Each road wheel and idler of a tracked robot runs on two ball bearings that one nut clamps on the axle. This part sits between them.

- Axle journal 20 mm.
- Bearings 20 × 47 × 14, their facing sides 46 mm apart.
- In the wheel, a 42 mm bore surrounds the space between the bearings; its shoulders keep the outer rings the same 46 mm apart.
- May touch the inner rings only, which are about 28 mm across.
- Nut's clamping force up to 10 kN, none of which may pass through the balls.
- Sealed in, but damp is possible.
- 400 a year.

The nut's force needs a stiff path from one inner ring to the other, so this is a plain steel sleeve, 46 long.

The bore is 20.2, loose enough to slip over the journal by hand. Outside it is 26, inside the 28 mm of the inner rings, so it can't rub on seals or outer rings. That leaves π/4 × (26² - 20.2²) = 210 mm² of steel, and 10 kN makes 48 MPa, which mild steel carries easily.

Length is the one dimension that matters. It has to match the wheel's own shoulders: a short sleeve would load the balls sideways as the nut is tightened. So I turn it from tube and face both ends to length, with 0.3 mm chamfers to keep burrs off the rings. Zinc plating deals with the damp.

CAD program (FreeCAD, mm):

```python
"""Wheel spacer."""

import FreeCAD as App
import Part
from FreeCAD import Vector

WHEEL_BEARING, WHEEL_BEARINGS = (20, 47, 14), (238, 298)  # 6204


def sleeve(bore, d, low, high, edge):
    base = Vector(0, 0, low)
    outside = Part.makeCylinder(d / 2, high - low, base)
    tube = outside.cut(Part.makeCylinder(bore / 2, high - low, base))
    rims = [e for e in tube.Edges if isinstance(e.Curve, Part.Circle)]
    return tube.makeChamfer(edge, rims)


def bearing_spacer(bearing, bearings, d):
    return sleeve(bearing[0] + 0.2, d, bearings[0] + bearing[2], bearings[1], 0.3)


def make_wheel_spacer():
    return bearing_spacer(WHEEL_BEARING, WHEEL_BEARINGS, 26)


result = make_wheel_spacer()
Part.show(result)
```
